Each steered corner of a patrol robot has a gear housing, open at the top, that needs closing by a part which also carries the steering motor. The housing's top spans x -77 to 37 and y ±37 from the spindle's axis, with M4 threads at x -69 and 30, y ±30, and two 5 mm dowels at x -36, y ±30, standing 6 mm proud. The motor's axis must hold x -45 for the gears' mesh; the motor has a 24.96 mm pilot and four M4 threads underneath on a 35 mm circle. The spindle's nut, 27.7 mm over its corners, rises 6 mm above the housing. An encoder over the spindle takes two M3 screws at y ±22. Gears turn 1 mm below the housing's top. At peak torque the teeth push with 950 N. Part and motor, 80 mm high, have 96 mm of height. Quantity: 240 a year.

The gears mesh properly only if motor and spindle keep their 45 mm, so the dowels locate this lid and its screws only clamp it. The 25 mm motor pilot, the 5.02 mm dowel holes and all screw holes are machined in one set-up, after the outline is cut from plate.

The plate is 9.53 mm of 6061-T6. That thickness takes the dowels' full 6 mm. Half of the 950 N on each is 475 / (5 × 6) = 16 MPa of bearing pressure, which aluminium stands.

The motor's screws come from below, where the gears leave only 1 mm. Their heads are 4 mm high and sink into 7.5 mm counterbores, 4.5 mm deep. A 30 mm opening clears the spindle's nut by about 1 mm all round and lets the encoder see the shaft. The outline matches the housing's 114 x 74 mm.

The part in build123d (millimetres):

```python
"""Housing lid."""

import math
from build123d import *

T10 = 9.53
CLEAR = {3: 3.4, 4: 4.5, 5: 5.5, 6: 6.6, 8: 9, 10: 11}
DOWEL_FREE = 5.02
SIDES = (-1, 1)
BLOCK_IN = -77
BLOCK_OUT = 37
BLOCK_Y = 37
BLOCK_R = 4
MODULE = 1.5
GEAR_TEETH = 42
PINION_TEETH = 18
MOTOR_U = -MODULE * (GEAR_TEETH + PINION_TEETH) / 2
MOTOR_PCD = 35
ENCODER_HOLES = 22
LID_SCREWS = [(u, s * 30) for u in (-69, 30) for s in SIDES]
LID_DOWELS = [(-36, s * 30) for s in SIDES]


def circle_of(d, count=4, start=45):
    """Points on a pitch circle."""
    turns = [math.radians(start + k * 360 / count) for k in range(count)]
    return [(d / 2 * math.cos(a), d / 2 * math.sin(a)) for a in turns]


def drill(d, places, depth, above=0.0):
    """Holes that run from each place down its -z."""
    with Locations(*[p * Pos(0, 0, above) for p in places]):
        Cylinder(d / 2, depth + above, align=(Align.CENTER, Align.CENTER, Align.MAX), mode=Mode.SUBTRACT)


FLIP = Rot(180, 0, 0)
motor_holes = [Pos(MOTOR_U + x, y) for x, y in circle_of(MOTOR_PCD)]
BLOCK = (BLOCK_OUT - BLOCK_IN, 2 * BLOCK_Y)
BLOCK_MIDDLE = ((BLOCK_IN + BLOCK_OUT) / 2, 0)
LID_SINK = 4.5

with BuildPart() as lid:
    with BuildSketch():
        with Locations(BLOCK_MIDDLE):
            RectangleRounded(*BLOCK, BLOCK_R)
        Circle(15, mode=Mode.SUBTRACT)
        with Locations((MOTOR_U, 0)):
            Circle(12.5, mode=Mode.SUBTRACT)
        with Locations(*LID_SCREWS, *motor_holes):
            Circle(CLEAR[4] / 2, mode=Mode.SUBTRACT)
        with Locations(*LID_DOWELS):
            Circle(DOWEL_FREE / 2, mode=Mode.SUBTRACT)
        with Locations((0, -ENCODER_HOLES), (0, ENCODER_HOLES)):
            Circle(1.5, mode=Mode.SUBTRACT)
    extrude(amount=T10)
    drill(7.5, [p * FLIP for p in motor_holes], LID_SINK)

result = lid.part
```
